- Closes the underside of a small servo and supports its circuit board.
- Datum: the joint with the aluminium sleeve, z = 0, at the centre of the case.
- Sleeve: 40 × 20 outside, corners R1.2. Its opening is 37.8 × 17.8 and 2.0 deep.
- Board: 33.2 × 17.2 × 1.0, with its corners notched 1.4 along x and 3.0 along y to clear the screws. It must lie wholly inside that opening, with 2.5 free beneath it for components.
- Four Ø2 screws at x ±17.5, y ±7.5 pass upward through the cover. Their heads are Ø3.3 × 1.2 and may not stand below the base.
- At the +x end a soft cable relief rests on the joint plane and is squeezed by the cover. Behind the wall it fills y ±4.
- Room below the joint: 4 mm.
- Indoor use, dusty floors.
- 100,000 a year.

The cover has to locate itself, carry the board and clamp the cable relief, with 4 mm of room below the joint. PA6-GF30, injection moulded with the parting at the rim, does this in one piece without slides.

It is 3.5 high with a 1.4 floor. The pocket is 2.1 deep, and lips 0.8 high lift the board further, so components have 2.9. Lip and board together take 1.8 of the sleeve's 2.0.

The lips are 29 long on the long sides. At each end two short lugs stand at y ±5.1 and start at 4.3, so the cable relief fits between them. Lips and lugs have 0.15 play a side in the opening, and chamfers lead them in.

Solid corner bosses take the screws. The holes are Ø2.2. The underside has corner recesses 0.6 deep, and from these Ø3.5 counterbores go on to 1.3 above the base, which leaves the heads 0.1 inside it.

The part in CadQuery (millimetres):

```python
"""Bottom cover. Here z = 0 is the base; the joint with the sleeve, the brief's datum, lies at z = 3.5."""

import cadquery as cq

case_l, case_w, case_r = 40, 20, 1.2
bottom_h = 3.5
wall, draft, lead_in, inside_r = 1.1, 0.5, 0.3, 0.3
room_l = case_l - 2 * wall
room_w = case_w - 2 * wall
register_play = 0.15  # a side: room for the mouldings' scatter and swelling
spigot_l, spigot_w = room_l - 2 * register_play, room_w - 2 * register_play
screw_x, screw_y = 17.5, 7.5
corners = [(i * screw_x, j * screw_y) for i in (-1, 1) for j in (-1, 1)]
blend_r = 0.2
floor_t, recess, recess_depth = 1.4, 5, 0.6
lip_t, lip_h, lip_l, lug_l, lug_y = 0.9, 0.8, 29, 1.6, 5.1
case_hole_d, head_bore_d, head_seat, foot_boss_d = 2.2, 3.5, 1.3, 4.4


def level(z):
    return cq.Workplane("XY", origin=(0, 0, z))


def corner_squares(side, r):
    return cq.Sketch().rarray(case_l, case_w, 2, 2).rect(side, side).reset().vertices().fillet(r)


inner_l, inner_w = spigot_l - 2 * lip_t, spigot_w - 2 * lip_t
outline = cq.Sketch().rect(case_l, case_w).vertices().fillet(case_r).reset()
cover = level(bottom_h).placeSketch(outline).extrude(-bottom_h, taper=draft)

# Corner recesses
recesses = level(0).placeSketch(corner_squares(2 * recess, case_r)).extrude(recess_depth)
cover = cover.cut(recesses).edges("<Z").fillet(blend_r)

# Room for the board's parts, between the screw bosses
bosses = corner_squares(2 * recess + wall, foot_boss_d / 2)
room = cq.Sketch().rect(inner_l, inner_w).face(bosses, mode="s")
cover = cover.cut(level(bottom_h).placeSketch(room).extrude(floor_t - bottom_h, taper=2 * draft))
cover = cover.edges().filter(lambda e: abs(e.Center().z - floor_t) < 0.01).fillet(2 * inside_r)

# Lips and lugs locate it in the sleeve; the board lies on the lips
lips = level(bottom_h).rarray(1, spigot_w - lip_t, 1, 2).rect(lip_l, lip_t).extrude(lip_h)
lugs = level(bottom_h).rarray(spigot_l - lip_t, 2 * lug_y, 2, 2).rect(lip_t, lug_l).extrude(lip_h)
cover = (
    cover.union(lips)
    .union(lugs)
    .edges(">Z")
    .filter(lambda e: abs(e.Center().y) > spigot_w / 2 - 0.1 or abs(e.Center().x) > spigot_l / 2 - 0.1)
    .chamfer(lead_in)
)

result = (
    cover.faces("<Z")
    .workplane(origin=(0, 0, 0))
    .pushPoints(corners)
    .cboreHole(case_hole_d, head_bore_d, head_seat)
)
```
